This part holds a grinder's eye-shield pane and carries it on a pivot. The datum is the pivot's axis, an upright M5 bolt, at the flat seat on which the part rests. The seat is 12 wide across the pane.

The pane is 88 wide, 86 high and 2 thick, with four holes for M3 at 78 x 76. Its centre must stand 98 above the seat and 20 to one side of the axis; half a turn then moves it 40 sideways, from its parked place to the wheel. The pane's back lies 10 from the axis. The user must see through as much of it as possible. People push the top edge by hand with up to 20 N. Sparks hit it. We need 300 a year.

Frame, stalk and foot can be one piece of sheet, so nothing has to be joined. I cut it from 3 mm S235 by laser, fold the foot at 90 degrees, drill and tap it, and paint it.

The border is 10 wide, which leaves a window of 68 x 66 and room for four M3 threads straight in the sheet. The foot is 14 wide with a 5.3 hole on the pivot's axis. From there the stalk leans over to reach the pane's 20 mm offset.

The stalk is the weak place, about 8 wide at its narrowest, some 34 above the seat. A 20 N push at the top edge bends it with 20 x 107 = 2,140 N·mm. Over 8 x 3² / 6 = 12 mm³ that is about 180 MPa, against a yield of 235. It holds, but with no great reserve, so 3 mm is the least I would use.

The part in CadQuery (millimetres):

```python
"""Shield frame."""

import math

import cadquery as cq

PANE_SIZE = (88, 86)
PANE_AT = (-20, 98)
PANE_OFF = 10
FRAME_W = 10
FRAME_T = 3

t, (x, z), eye = FRAME_T, PANE_AT, 7
sill = z - PANE_SIZE[1] / 2
back = PANE_OFF + t

# Pane frame with its window and four screw holes
pane = cq.Workplane("XZ", origin=(x, back, z)).rect(*PANE_SIZE).extrude(t).edges("|Y").fillet(2)
window = (
    cq.Workplane("XZ", origin=(x, back, z))
    .rect(PANE_SIZE[0] - 2 * FRAME_W, PANE_SIZE[1] - 2 * FRAME_W)
    .extrude(t)
    .edges("|Y")
    .fillet(5)
)
screws = (
    cq.Workplane("XZ", origin=(x, back, z))
    .rarray(PANE_SIZE[0] - FRAME_W, PANE_SIZE[1] - FRAME_W, 2, 2)
    .circle(3 / 2)
    .extrude(t)
)
pane = pane.cut(window).cut(screws)

# Arm from the bend up to the sill
arm = (
    cq.Workplane("XZ", origin=(0, back, 0))
    .polyline([(-eye, 2 * t), (eye, 2 * t), (eye, 16), (x + 9, sill - 20), (x + 12, sill), (x - 10, sill), (x - 8, sill - 10), (x, sill - 22), (-eye, 16)])
    .close()
    .extrude(t)
)

# A bend and its leg, drawn from the side
bend_y, bend_z = PANE_OFF - t, 2 * t
c = math.sqrt(0.5)
foot = (
    cq.Workplane("YZ")
    .moveTo(-eye, 0)
    .lineTo(bend_y, 0)
    .threePointArc((bend_y + 2 * t * c, bend_z - 2 * t * c), (back, bend_z))
    .lineTo(PANE_OFF, bend_z)
    .threePointArc((bend_y + t * c, bend_z - t * c), (bend_y, t))
    .lineTo(-eye, t)
    .close()
    .extrude(eye, both=True)
)
eye_hole = cq.Workplane("XY").circle(5.3 / 2).extrude(t)

frame = pane.union(arm).union(foot).cut(eye_hole)

result = frame
```
